- Central plate of a small racing quadcopter: four rotor arms bolt under it and the electronics sit on it.
- Datum: midpoint of the four rotors, x to the left, y to the rear, in mm.
- Arms: 24 wide, lying 25° off the x axis. M3 screws at (±29.15, ±38.47) and (±23.65, ±50.25).
- Posts above it: M3 screws at (±20.7, ±37.6) and (±21.5, -87.5).
- Camera plate: 1.5 thick, upright at y = -87.5, with two tabs 8 wide at x = ±9.
- Flight controller: M3 on a 30.5 square centred at (0, -14).
- Leads rise from a cavity below, near the centreline, and lie on the upper face.
- Each arm brings 4 N of lift, acting 79 outboard of its screw pair.
- Outdoors, 0 to 40 °C. 3,000 a year; low sheet cost comes before stiffness.

The plate has to join four arms cheaply, so I rout it from 1.5 mm phenolic laminate. Carbon would be stiffer, but the brief puts sheet cost first.

The body is a strip 50 mm wide and 196 mm long. A plain strip would miss the outer arm screws at x = 29.15, so four wings widen it to about 70 mm. Each wing ends square across its arm, 4 mm outboard of the screw pair, and the lifted arm bears against that edge.

Three rounded windows on the centreline let the leads up. Crossed-bar windows fore and aft lighten the plate and keep diagonal ties. The camera tabs enter slots 1.6 mm wide, which leaves 0.1 mm of play. Screw holes are 3.2 mm. The inside corners of the crossed-bar windows have a 0.8 mm radius for the cutter. The upper edges are chamfered 0.2 mm so that they don't cut the leads.

CAD program (build123d, mm):

```python
"""Main deck."""

import math
from build123d import *

MOTOR_X, MOTOR_Y = 196 / 2, 155.5 / 2
ARM_SWEEP = 25  # from the cross axis
CORNERS = {"front right": (-1, -1), "front left": (1, -1), "rear left": (1, 1), "rear right": (-1, 1)}
LEG_L = 30
PLATE_T = 1.5
ARM_Z = LEG_L
M3_HOLE = 3.2
CUT_R = 0.8  # inside corners that the router leaves
DECK_EDGE = 0.2  # the main deck's upper edges are broken, as leads lie on them
ARM_W = 24
WING_U = 75
BOLT_U, BOLT_V = 79, 6.5
POST_U, POST_V = 87, 3.7  # the post's screw is the arm's third fixing
DECK_W, DECK_CORNER, NOSE_Y, TAIL_Y, WING_ROOT_Y = 50, 4, -108, 88, 24
FRONT_X, FRONT_Y = 21.5, -87.5  # front posts and nose plate
SLOT_W, SIDE_SLOT_X = 3, 19
MAIN_SIDE_SLOTS = ((-80, -59), (-20, -6), (8, 20), (58, 79))
NOSE_SLOT = (-105, -91.5)
TAIL_SLOT_Y, TAIL_SLOT_X, TAIL_SLOT_L, TAIL_SLOT_W = 83, 12, 9, 2.6
TAIL_WINDOW = (73, 26, 10)  # middle, width, length
LEAD_WINDOWS = ((-30, 19, 13), (-10, 22, 12), (12, 26, 12))  # ways for the leads out of the double floor
MAIN_TRUSSES, MAIN_TRUSS_W, MAIN_TRUSS_L, TRUSS_BAR = (-61.5, 43.5), 29, 41, 3.5
TAB_X = 9
TAB_PLAY = 0.1
TAB_SLOT_L = 9.4
FC_PITCH = 30.5
FC_Y = -14


def sin(angle):
    return math.sin(math.radians(angle))


def cos(angle):
    return math.cos(math.radians(angle))


def arm_place(corner):
    """The arm's underside at the motor's axis, with x toward the root."""
    sx, sy = corner
    return Location((sx * MOTOR_X, sy * MOTOR_Y, ARM_Z), (0, 0, math.degrees(math.atan2(-sy * sin(ARM_SWEEP), -sx * cos(ARM_SWEEP)))))


def on_arm(corner, u, v, z=0):
    return tuple((arm_place(corner) * Pos(u, v, z)).position)


def in_plan(u, v):
    """A place on each of the four arms, mirrored about both centre lines."""
    x, y, _ = on_arm((1, 1), u, v)
    return [(sx * x, sy * y) for sx, sy in CORNERS.values()]


BOLTS = in_plan(BOLT_U, BOLT_V) + in_plan(BOLT_U, -BOLT_V)
ARM_POSTS = in_plan(POST_U, POST_V)
FRONT_POSTS = [(-FRONT_X, FRONT_Y), (FRONT_X, FRONT_Y)]
POSTS = ARM_POSTS + FRONT_POSTS
FC_HOLES = [(sx * FC_PITCH / 2, FC_Y + sy * FC_PITCH / 2) for sx, sy in CORNERS.values()]


def truss(width, length, front=True):
    """Triangular windows round two crossed bars; without the front one if that place is needed."""
    with BuildSketch(mode=Mode.PRIVATE) as windows:
        Rectangle(width, length)
        if not front:
            Polygon((0, 0), (-width / 2, -length / 2), (width / 2, -length / 2), align=None, mode=Mode.SUBTRACT)
        for side in (-1, 1):
            Rectangle(2 * length, TRUSS_BAR, rotation=side * math.degrees(math.atan2(length, width)), mode=Mode.SUBTRACT)
        fillet(windows.vertices(), CUT_R)
    return windows.sketch


def winged_outline(front, rear):
    """The deck's strip with the four wings that cover the arm roots."""
    tip_x, tip_y, _ = on_arm((1, 1), WING_U, ARM_W / 2)
    heel_y = tip_y + (tip_x - DECK_W / 2) * cos(ARM_SWEEP) / sin(ARM_SWEEP)
    wing = [(DECK_W / 2, WING_ROOT_Y), (tip_x, tip_y), (DECK_W / 2, heel_y)]
    ends = [[(DECK_W / 2, y)] if abs(y) > heel_y + DECK_CORNER else [] for y in (front, rear)]
    side = ends[0] + [(x, -y) for x, y in reversed(wing)] + wing + ends[1]
    with BuildSketch(mode=Mode.PRIVATE) as outline:
        Polygon(*side, *[(-x, y) for x, y in reversed(side)], align=None)
        fillet(outline.vertices().filter_by(lambda p: abs(p.X) < tip_x - 1), DECK_CORNER)
        fillet(outline.vertices().filter_by(lambda p: abs(p.X) > tip_x - 1), 1)
    return outline.sketch


def deck_slots(spans):
    """The slots along both edges of a deck, and those for the nose plate's tabs."""
    with BuildSketch(mode=Mode.PRIVATE) as slots:
        for y0, y1 in spans:
            with Locations((-SIDE_SLOT_X, (y0 + y1) / 2), (SIDE_SLOT_X, (y0 + y1) / 2)):
                SlotOverall(y1 - y0, SLOT_W, rotation=90)
        with Locations((-TAB_X, FRONT_Y), (TAB_X, FRONT_Y)):
            SlotOverall(TAB_SLOT_L, PLATE_T + TAB_PLAY)
    return slots.sketch


with BuildPart() as deck:
    with BuildSketch():
        add(winged_outline(NOSE_Y, TAIL_Y))
    extrude(amount=PLATE_T)
    with BuildSketch():
        add(deck_slots(MAIN_SIDE_SLOTS))
        with Locations((0, sum(NOSE_SLOT) / 2)):
            SlotOverall(NOSE_SLOT[1] - NOSE_SLOT[0], SLOT_W, rotation=90)
        with Locations((-TAIL_SLOT_X, TAIL_SLOT_Y), (TAIL_SLOT_X, TAIL_SLOT_Y)):
            SlotOverall(TAIL_SLOT_L, TAIL_SLOT_W)
        for y, width, length in (TAIL_WINDOW, *LEAD_WINDOWS):
            with Locations((0, y)):
                RectangleRounded(width, length, 1.5)
        with Locations(*[(0, y) for y in MAIN_TRUSSES]):
            add(truss(MAIN_TRUSS_W, MAIN_TRUSS_L))
    extrude(amount=PLATE_T, mode=Mode.SUBTRACT)
    chamfer(deck.edges().group_by(Axis.Z)[-1], DECK_EDGE)
    with Locations(*BOLTS, *POSTS, *FC_HOLES, (0, TAIL_SLOT_Y)):
        Hole(M3_HOLE / 2)

result = deck.part
```
